Each motor of a spraying drone stands on an aluminium channel, open downward, with the speed controller inside. Its inboard end must be shut, and the motor's three leads, which rise through the roof near that end, need shelter from that side. Measure from the channel's end and its roof's top.

- Channel: 58 mm wide and 24.5 high; roof 4 mm. Under the roof it is 48 mm wide inside.
- The arm's tube passes 0.5 mm below the channel's lower edges.
- Leads: 4 mm thick, 17.5 mm in from the end, on the middle and 15 mm to each side. Their grommets are 13 mm wide and stand 1 mm above the roof.
- The motor's turning bell begins 31.5 mm in from the end; the blades pass more than 50 mm above the roof.
- Loads: only rotor wash, spray and rinsing.
- It should come off for repair. 2,400 a year.

One moulding can shut the end and shelter the leads. I use PA6-GF30 with 2 mm walls, stiff enough not to flutter in the rotor's wash.

The plate has the channel's own outline, 58 × 24.5 mm, so it keeps the channel's clearance over the tube. A lip, 47.8 mm wide and 2.5 mm long, goes in under the roof and locates it while the sealant sets. A sealant that peels is enough for such small loads, and lets the cover come off.

Above the roof the plate rises by 11 mm and carries a hood that reaches 14 mm over the channel. It is 46 mm wide inside, enough for all three grommets, and 9 mm high. It stops 1.5 mm short of the leads, so they can still bend toward the motor, and stays 17.5 mm away from the bell. Lip and hood point the same way, so the mould opens straight, without slides.

CAD program (FreeCAD, mm):

```python
"""Lead cover. The seat is the channel: z = 0 is its end and +z runs into it; y points up from the arm tube's axis, so the roof's top is at y = 50."""

import math

import FreeCAD as App
import Part
from FreeCAD import Vector

SEAT_W = 58
SEAT_Z = (25.5, 50)
SEAT_WALL = 3
SEAT_ROOF = 4
SEAT_LEDGE = 2
COVER_T, HOOD_L, HOOD_W, HOOD_H, COVER_LIP = 2, 14, 50, 11, 3
SEAT_INSIDE = SEAT_W / 2 - SEAT_WALL


def rounded_plate(width, height, y):
    """A plate behind z = 0, centred on x, with its low side at y and its corners rounded."""
    plate = Part.makeBox(width, height, COVER_T, Vector(-width / 2, y, -COVER_T))
    corners = [e for e in plate.Edges if e.BoundBox.ZLength > COVER_T / 2]
    return plate.makeFillet(2, corners)


def seat_cover():
    """An end plate of the seat: its inner face on z = 0, with a lip that locates under the roof."""
    plate = rounded_plate(SEAT_W, SEAT_Z[1] - SEAT_Z[0], SEAT_Z[0])
    lip_w = 2 * (SEAT_INSIDE - SEAT_LEDGE - 0.1)
    lip_top = SEAT_Z[1] - SEAT_ROOF - 0.1
    lip = Part.makeBox(lip_w, COVER_T, COVER_LIP - 0.5, Vector(-lip_w / 2, lip_top - COVER_T, 0))
    return plate.fuse(lip).removeSplitter()


def hood_outline(z, inset):
    """The hood's outer outline at height z, with its two upper corners rounded."""
    x = HOOD_W / 2 - inset
    bottom = SEAT_Z[1] + 0.1 + inset
    top = SEAT_Z[1] + HOOD_H - inset
    r = 2 - inset
    k = r * (1 - math.sqrt(0.5))
    return Part.Wire([
        Part.makeLine(Vector(-x, bottom, z), Vector(x, bottom, z)),
        Part.makeLine(Vector(x, bottom, z), Vector(x, top - r, z)),
        Part.Arc(Vector(x, top - r, z), Vector(x - k, top - k, z), Vector(x - r, top, z)).toShape(),
        Part.makeLine(Vector(x - r, top, z), Vector(-x + r, top, z)),
        Part.Arc(Vector(-x + r, top, z), Vector(-x + k, top - k, z), Vector(-x, top - r, z)).toShape(),
        Part.makeLine(Vector(-x, top - r, z), Vector(-x, bottom, z)),
    ])


def hood():
    """The hood's walls: every side drafts 1 degree into the material, open at the bottom."""
    draft = HOOD_L * math.tan(math.radians(1))
    outer = Part.makeLoft([hood_outline(0, 0), hood_outline(HOOD_L, draft)], True, True)

    x = HOOD_W / 2 - COVER_T
    low = SEAT_Z[1] - 5
    top = SEAT_Z[1] + HOOD_H - COVER_T

    # The opening widens towards its end, around the two inner corners too
    middle = Part.Face(Part.makePolygon([
        Vector(-x, low, 0),
        Vector(x, low, 0),
        Vector(x + draft, low, HOOD_L),
        Vector(-x - draft, low, HOOD_L),
        Vector(-x, low, 0),
    ])).extrude(Vector(0, top - low, 0))
    upper = Part.Face(Part.makePolygon([
        Vector(-x, top, 0),
        Vector(-x, top, HOOD_L),
        Vector(-x, top + draft, HOOD_L),
        Vector(-x, top, 0),
    ])).extrude(Vector(2 * x, 0, 0))
    corner = Part.makeCone(0, draft, HOOD_L, Vector(x, top, 0), Vector(0, 0, 1), 90)
    other_corner = corner.mirror(Vector(0, 0, 0), Vector(1, 0, 0))
    opening = middle.multiFuse([upper, corner, other_corner]).removeSplitter()
    return outer.cut(opening)


hood_plate = rounded_plate(HOOD_W, HOOD_H + 5, SEAT_Z[1] - 5)
cover = seat_cover().fuse(hood_plate).removeSplitter()
cover = cover.fuse(hood()).removeSplitter()

result = cover
Part.show(result)
```
